- Rear wall of the open lower half of a benchtop light hood. It ties the two side walls together and supports the deck at the back.
- Heights are from the bench, x from the hood's middle, depth from its rear face.
- Side walls: 2 mm aluminium, outer faces at x ±325, ending 4 mm short of the rear face. Their top flanges reach in to x ±301.
- Deck: underside at 329, with M5 threads at x ±150, 14 in from the rear face. Its skirt hangs 1 mm outside the walls, down to 301.
- An M5 earth stud fixed in this part stands up through the deck at x 262, 14 in.
- The feet, on the side walls, hold the shell 2 mm off the bench.
- Load: a 100 N sideways knock 940 above the bench.
- Twelve a year, in a dusty indoor room.

A sideways knock tries to rack the open box, and a flat sheet across the back resists that in shear. I cut it from 2 mm 5052 and bend it, which needs no tooling of its own for twelve a year.

Each side edge wraps 24 mm round the outside of its side wall. That leaves 20 mm of flat lap for spot welds, with no separate corner piece. The laps end at 300 mm because the deck's skirt starts at 301 and has only 1 mm of room over the walls.

The top edge bends inward as a 24 mm flange at 329 mm, so the deck lies on a face and not on a cut edge. It stops at x ±300, 1 mm short of the side walls' flanges. The two screw holes are 6.5 mm for M5, as they must meet the deck's threads across several bends and a weld. A 5 mm hole in the same flange takes the earth stud.

The part in FreeCAD (millimetres):

```python
"""Lower back. Z is up from the bench and X from the hood's middle; Y runs to the rear, with the rear face at y = 500."""

import FreeCAD as App
import Part
from FreeCAD import Vector

WIDTH = 650
DEPTH = 500
SHEET, RADIUS = 2, 2  # wall and inside bend radius
BEND = SHEET + RADIUS
LIP, RELIEF = 24, 1  # inward flanges and corner relief
LAP = 24  # the rear walls wrap round the sides: 20 of flat, with the spot welds in its middle
SIDE_X = WIDTH / 2
TIER_Z = 331
BAND_HIGH = 30
FOOT_HIGH = 2
LIP_HOLE = 14  # screws stand this far inside the outer face
TIER_REAR_XS = (-150, 150)
LOOSE = {4: 5.5, 5: 6.5}  # screw holes that meet across bends and welds
STUD_HOLE = 5
DECK_EARTH_AT = (262, DEPTH - LIP_HOLE)
X, Y, Z = Vector(1, 0, 0), Vector(0, 1, 0), Vector(0, 0, 1)
TIER_REARS = [(x, DEPTH - LIP_HOLE) for x in TIER_REAR_XS]


def lip(start, end, out, new, wide=LIP - BEND):
    """An edge flange with its bend, relieved at both ends."""
    along = (end - start).normalize()
    start, end = start + along * RELIEF, end - along * RELIEF
    reach = out * -wide
    middle = (out + new).normalize()
    outer = [start + d * BEND for d in (out, middle, new)]
    inner = [start + d * RADIUS for d in (new, middle, out)]
    profile = Part.Wire([
        Part.Arc(*outer).toShape(),
        Part.LineSegment(outer[2], outer[2] + reach).toShape(),
        Part.LineSegment(outer[2] + reach, inner[0] + reach).toShape(),
        Part.LineSegment(inner[0] + reach, inner[0]).toShape(),
        Part.Arc(*inner).toShape(),
        Part.LineSegment(inner[2], outer[0]).toShape(),
    ])
    return Part.Face(profile).extrude(end - start)


def drill(d, place):
    return Part.makeCylinder(d / 2, SHEET + 0.5, Vector(*place, TIER_Z - SHEET), -Z)


x, y, z1 = SIDE_X - RADIUS, DEPTH - BEND, TIER_Z - SHEET - BEND
piece = Part.makeBox(2 * x, SHEET, z1 - FOOT_HIGH, Vector(-x, y + RADIUS, FOOT_HIGH))
lips = [lip(Vector(LIP - SIDE_X, y, z1), Vector(SIDE_X - LIP, y, z1), Y, Z)]
for side in (-1, 1):
    lips.append(lip(Vector(side * x, y, FOOT_HIGH), Vector(side * x, y, TIER_Z - BAND_HIGH), Y, X * side, LAP - BEND))
piece = piece.multiFuse(lips).removeSplitter()

holes = [drill(LOOSE[5], p) for p in TIER_REARS]
holes.append(drill(STUD_HOLE, DECK_EARTH_AT))  # the lower shell's earth stud, which stands up through the deck

result = piece.cut(holes)
Part.show(result)
```
